A robot joint's housing turns past a clamp, and the slit between them must stay shut without metal rubbing on metal. Design the ring that the housing slides on.

Take the housing's end face as z 0, with +z into the housing. The housing is Ø115 outside, with a bore of Ø110.4 that is free for 9 mm. The clamp's face lies at z −2. On it is stuck soft foam, 1.5 mm thick when free, from radius 52 to 56.5, which has to end up 1 mm thick and pushes the ring toward the housing. Nothing else holds the ring, so it has to centre itself. The joint turns at 180°/s, runs dry, and may warm by 50 degrees. Nine thousand are needed each year.

Dry sliding at 3.14 rad/s × 56 mm = 0.18 m/s against aluminium suits acetal, which needs no grease here. The ring is moulded, since its section is small and draws straight out of a two-part tool.

A flange 1 mm thick, Ø114.6 outside, lies between foam and housing. It takes half of the 2 mm space and leaves the foam its 1 mm. Centred, it lies 0.2 mm inside the housing's skin; pushed aside by all of the pilot's 0.3 mm of play, its edge stands out by 0.1 mm at most.

A pilot 2 mm high reaches into the bore and keeps the ring centred. It is Ø109.8, which leaves 0.3 mm all round. Acetal grows about 87 millionths a degree more than aluminium: 55 mm × 50 × 0.000087 = 0.24 mm, so the warm ring does not jam. The pilot tapers slightly toward its tip. The ring's bore is Ø104, level with the foam's inner edge, so the foam is backed over its full width.

CAD program (CadQuery, mm):

```python
"""Large wear ring. The housing's end face lies at z -61.6 here, with +z into the housing."""

import cadquery as cq

r = 57.5
mouth = -61.6
gear_r = 55
BAND_T = 1
FOAM_W = 4.5
WEAR_T = 1


def wear_ring_rows():
    """It slides on the housing's mouth; its pilot has room to grow by 50 degrees."""
    inner, low = r - BAND_T - FOAM_W, mouth - WEAR_T
    return [
        (inner, low),
        (r - 0.2, low),
        (r - 0.2, mouth),
        (gear_r - 0.1, mouth),
        (gear_r - 0.15, mouth + 2),
        (inner + 0.05, mouth + 2),
    ]


rows = wear_ring_rows()

result = cq.Workplane("XZ").polyline(rows).close().revolve(360, (0, 0, 0), (0, 1, 0))
```
